The left outer wall of a mobile robot's tall shelf tower. Datum: x = 0 at the tower's front edge and negative to the rear, y from the middle, z from the floor.

- No fastener may show; technicians take it off often.
- Top plate: upper face at z 1993, with 4.5 mm holes at x −100 and −400, y 298.
- Plinth: outer face at y 311, top at z 198, with 4.5 mm slots open upward at x −20 and −330, bottoms at z 183. On each stud there, a 3 mm spacer fills the gap to the panel, and a nut behind the plinth holds it.
- Roof: flush at z 1995, underside at z 1993, its edge at y 286.5. Behind x −454 it widens to a 45-degree edge, from y 314 to y 256 at x −512. Four nuts under the top plate hold it.
- Rear panel: outer face at x −512, its edge at y 254.
- Lift parts move inside: out to y 311 behind x −26, and out to y 285 ahead of it.
- It carries an M58 stop button at x −385, z 712, and an M22 antenna at x −410, z 1850.
- Stay within y 322. Wiped down; 100 a year.

To come off without visible screws, the panel hangs: two studs in its top flange drop into the top plate, and two near its foot drop into the plinth's open slots. The sheet has 4 mm holes for these pressed-in studs. The roof covers the top of the panel's rear wing with only 0.3 mm between, and the foot studs must rise 14 mm to leave their slots, so the roof comes off first, by its four nuts. Then the nut on the front foot stud is loosened, and the panel is lifted 18 mm and drawn off sideways.

It is laser-cut and folded from 2 mm 5052, then powder coated. Aluminium keeps weight down on a tall robot and bends at this radius without cracking. The face is at y 316, so its inner side clears the moving lift by 3 mm.

A sheet 1.8 m tall needs stiff edges. The front has a 29 mm lip with a 14 mm return, which ends at x −14, ahead of the lift. The top has the same lip, and an 18 mm bevel joins the two. At the rear an 85 mm wing, folded by 45 degrees, meets the rear panel. The stop button is 67 mm from that fold, where the sheet gives least when it is struck.

The part in CadQuery (millimetres):

```python
"""Left panel."""

import math
import cadquery as cq

PANEL = 2
WALL_TOP = 198
HEIGHT, TOWER_HALF, PANEL_FOOT, PANEL_REAR, PANEL_LIP, PANEL_CHAMFER = 1995, 316, 172, -452, 29, 18
TOWER_CORNER, STOP_Z = 60, 712
HEADER_Z = 1921
PANEL_RETURN = 14
PANEL_STUDS, PANEL_STUD_Z = (-20, -330), 186
PANEL_PINS = [(-100, 298), (-400, 298)]
ANTENNA_AT, ANTENNA_THREAD = (-410, 1850), 22
LEFT_STOP_AT = (-385, STOP_Z)
SURROUND_THREAD = 58


def plate(points, plane, thickness):
    return cq.Workplane(plane).polyline(points).close().extrude(thickness)


def rect(us, vs):
    return [(us[0], vs[0]), (us[0], vs[1]), (us[1], vs[1]), (us[1], vs[0])]


def fold(body, face, a, b, height, t, angle=90, ends=(0, 0), outline=None):
    """Folds a flange along a to b, the sharp corner of the sheet that lies under face, with an inside radius of t.

    The flange lies left of a to b and folds away from the face. At each end stands 0 (a free edge),
    the angle of the corner to the next flange, or "relief". Gives the body and the flange's face: x along the fold, y away from it.
    """
    start = face.toWorldCoords(a)
    along = face.toWorldCoords(b) - start
    length, edge = along.Length, cq.Plane(start, along, face.zDir)
    radius = 2 * t
    back = radius * math.tan(math.radians(angle / 2))
    short = [t if end == "relief" else back + t if end >= 90 else back * 0.8 if end else 0 for end in ends]
    gaps = [t if end == "relief" else t * math.tan(math.radians(end / 2)) + 0.2 if end else 0 for end in ends]
    deep = [back + t if end == "relief" or end >= 90 else back for end in ends]
    trim = [
        (0, 0), (0, -deep[0]), (short[0], -deep[0]), (short[0], -back),
        (length - short[1], -back), (length - short[1], -deep[1]), (length, -deep[1]), (length, 0),
    ]
    body = body.cut(plate(list(dict.fromkeys(trim)), edge, -t))

    section = cq.Plane(edge.toWorldCoords((0, -back)), edge.xDir, edge.yDir * -1)
    bend = (
        cq.Workplane(section)
        .polyline(rect((short[0], length - short[1]), (-t, 0)))
        .close()
        .revolve(angle, (0, -radius), (-1, -radius))
    )

    turn = math.radians(angle)
    wall = cq.Plane(start, edge.xDir, edge.zDir * math.cos(turn) + edge.yDir * math.sin(turn))
    points = outline or rect((gaps[0], length - gaps[1]), (0, height))
    flange = plate([(u, max(v, back)) for u, v in points], wall, -t)
    return body.union(bend).union(flange), wall


def face_holes(d, points):
    return cq.Workplane("XZ", origin=(0, TOWER_HALF, 0)).pushPoints(points).circle(d / 2).extrude(PANEL)


def make_plain_panel():
    """Hangs on two pins in the top plate and two studs in the plinth, so that no screw shows."""
    face = cq.Plane((0, TOWER_HALF, 0), (-1, 0, 0), (0, 1, 0))
    depth, wing = -PANEL_REAR, TOWER_CORNER * math.sqrt(2)
    corners = [(0, PANEL_FOOT), (0, HEIGHT - PANEL_CHAMFER), (PANEL_CHAMFER, HEIGHT), (depth, HEIGHT), (depth, PANEL_FOOT)]
    body = plate(corners, face, -PANEL)
    body, lip = fold(body, face, corners[0], corners[1], PANEL_LIP, PANEL, ends=(0, 45))
    body, _ = fold(body, face, corners[1], corners[2], PANEL_LIP, PANEL, ends=(45, 45))
    body, _ = fold(body, face, corners[2], corners[3], PANEL_LIP, PANEL, ends=(45, 90))
    body, _ = fold(
        body, lip, (WALL_TOP + 5 - PANEL_FOOT, PANEL_LIP), (HEADER_Z - PANEL_FOOT, PANEL_LIP),
        PANEL_RETURN, PANEL, ends=("relief", "relief"),
    )
    body, _ = fold(
        body, face, corners[3], corners[4], wing, PANEL, 45, ends=(90, 0),
        outline=rect((PANEL + 0.3, HEIGHT - PANEL_FOOT), (0, wing)),
    )
    pin_holes = cq.Workplane("XY", origin=(0, 0, HEIGHT)).pushPoints(PANEL_PINS).circle(2).extrude(-PANEL)
    return body.cut(face_holes(4, [(x, PANEL_STUD_Z) for x in PANEL_STUDS])).cut(pin_holes)


result = (
    make_plain_panel()
    .cut(face_holes(ANTENNA_THREAD + 0.3, [ANTENNA_AT]))
    .cut(face_holes(SURROUND_THREAD + 0.5, [LEFT_STOP_AT]))
)
```
